Behind the nose of a delivery robot stands a wall that closes it, steadies the lid's hinge and holds the top of the nose's plastic skin. Heights count from the deck, widths from the centreline. Two hinge blocks touch the wall's front face and are fixed at ±92 mm, 285.4 mm up; two lugs of the skin follow at ±190 mm, 289.4 mm up. A cable socket sits on the rear face, with fixing points at ±24 mm, 44.4 mm up, and its leads between them. Deck screws stand at ±140 mm, 19 mm behind the front face, and another cover begins 31 mm behind it. Blocks and deck take M5 screws, the socket M4 and the lugs 4.2 mm tapping screws. The skin's inner walls are about 530 mm apart at 243 mm height and lean in 3° downward; the lid's arms pass at 307 mm. Someone leaning on the nose pushes with 250 N. Build 200 a year.

One plate can do all of this, since every fixing lies in a single plane but for the two on the deck. I cut it from 3 mm aluminium 5052 and bend one foot to the rear. The foot reaches 29 mm behind the front face, 2 mm short of the next cover, and is 400 mm wide.

The plate is 501 mm wide at the bottom and tapers outward with the skin, leaving about 2 mm there and 4 mm below the shoulders, so the nose doesn't rub. Its upper corners have a 58 mm radius to follow the skin's round shoulders. It ends 303.4 mm above the deck, about 4 mm under the lid's arms.

The lugs and hinge blocks are fixed at nearly the same height. A push of 250 N on the nose, 125 N a lug, therefore passes across the plate to the blocks, without a long lever to the foot. A 16 mm hole lets the socket's leads through.

The model, in build123d:

```python
"""Bulkhead. z is up and -y ahead; the origin lies on the centreline, 258.6 mm below the deck's top, and the plate's front face on y = -120."""

from math import cos, radians, tan
from build123d import *

SIDES = (1, -1)  # left, right
UP = (0, 0, 1)
ASTERN = (0, 1, 0)
UNDER = (Align.CENTER, Align.CENTER, Align.MAX)
CLEAR = {3: 3.4, 4: 4.5, 5: 5.5, 6: 6.6, 8: 9}  # clearance holes
SHEET, PLATE, WALL = 3, 12, 3  # bent aluminium, cut plate, formed skin
HALF_W = 268
SILL_Z = 198
RIM_Z = 502
LEAN = 3
POST_H = 50
DECK_X = 210
WALL_TOP = SILL_Z + WALL + POST_H
FLANGE_Z = WALL_TOP + SHEET
GASKET_SET = 1.6
DECK_Z = FLANGE_Z + GASKET_SET + SHEET
LUG_AT = (190, 548)
BULKHEAD_Y, BULKHEAD_TOP, BULKHEAD_SCREWS, BULKHEAD_Z = -117, 562, [(s * 140, -101) for s in SIDES], 544
BLOCK_X = 86
COWL_SCREW = (-138, 590)
CARGO_SOCKET_Z = 303


def facing(point, way, along=None):
    """A place whose z points along `way`."""
    return Plane(origin=point, z_dir=way, x_dir=along).location


def across(x):
    """The plane x = const, with y to the right and z up."""
    return Plane.YZ.offset(x)


def athwart(y):
    """The plane y = const, with x to the right and z up; its normal points ahead."""
    return Plane.XZ.offset(-y)


def outline(points, radius=0, plane=Plane.XY):
    """A closed polygon; a point's third number is its own corner radius."""
    turn = sum(a[0] * b[1] - a[1] * b[0] for a, b in zip(points, [*points[1:], points[0]]))
    with BuildSketch(plane) as sketch:
        Polygon(*[p[:2] for p in points[::1 if turn > 0 else -1]], align=None)
        for p in points:
            if r := (p[2] if len(p) > 2 else radius):
                fillet(sketch.vertices().sort_by_distance((*p[:2], 0))[0], r)
    return sketch.sketch


def mirrored(half):
    """A half outline, completed about x = 0."""
    return [*half, *[(-p[0], *p[1:]) for p in half[::-1] if p[0]]]


def bent_section(middle, t, plane):
    """The edge of a sheet that follows the line `middle`, bent to an inner radius of one thickness."""
    points = [Vector(p) for p in middle]
    ways = [(b - a).normalized() for a, b in zip(points, points[1:])]
    faces = {1: [], -1: []}
    for point, before, after in zip(points, [ways[0], *ways], [*ways, ways[-1]]):
        mitre, turn = Vector(UP).cross(before + after) / (1 + before.dot(after)), before.cross(after).Z
        for side, face in faces.items():
            corner = point + mitre * side * t / 2
            face.append((corner.X, corner.Y, 0 if abs(turn) < 1e-9 else t if turn * side > 0 else 2 * t))
    return outline(faces[1] + faces[-1][::-1], plane=plane)


def rods(d, places, depth):
    """Cylinders that run from each place down its z: the holes of a pattern."""
    with BuildPart() as part:
        with Locations(*places):
            Cylinder(d / 2, depth, align=UNDER)
    return part.part


def on_level(points, z, way=UP):
    return [facing((x, y, z), way) for x, y in points]


def on_wall(points, y, way=ASTERN):
    return [facing((x, y, z), way) for x, z in points]


def flank_x(z, inset=0):
    return HALF_W + (z - RIM_Z) * tan(radians(LEAN)) - inset / cos(radians(LEAN))


COWL_SCREWS = [(s * (BLOCK_X + PLATE / 2), COWL_SCREW[0]) for s in SIDES]
FOOT_Z = DECK_Z + SHEET / 2
BULKHEAD_LINE = [(BULKHEAD_Y - SHEET / 2, BULKHEAD_TOP), (BULKHEAD_Y - SHEET / 2, FOOT_Z), (BULKHEAD_Y + 26, FOOT_Z)]
CARGO_SOCKET_HOLES, LUG_HOLES = [(s * 24, CARGO_SOCKET_Z) for s in SIDES], [(s * LUG_AT[0], LUG_AT[1]) for s in SIDES]

bend = DECK_Z + 3 * SHEET
with BuildPart() as part:
    extrude(bent_section(BULKHEAD_LINE, SHEET, across(0)), amount=HALF_W, both=True)
    half = [(DECK_X - 10, DECK_Z - 1), (DECK_X - 10, bend + 3, 2), (flank_x(bend, 5), bend + 3, 4), (flank_x(BULKHEAD_TOP, 8), BULKHEAD_TOP, 58)]
    extrude(outline(mirrored(half), plane=athwart(BULKHEAD_Y)), amount=40, both=True, mode=Mode.INTERSECT)
    add(rods(CLEAR[5], on_level(BULKHEAD_SCREWS, DECK_Z + SHEET), SHEET), mode=Mode.SUBTRACT)
    for d, points in ((CLEAR[5], [(x, BULKHEAD_Z) for x, _ in COWL_SCREWS]), (CLEAR[4], CARGO_SOCKET_HOLES + LUG_HOLES), (16, [(0, CARGO_SOCKET_Z)])):
        add(rods(d, on_wall(points, BULKHEAD_Y), SHEET), mode=Mode.SUBTRACT)

result = part.part
```
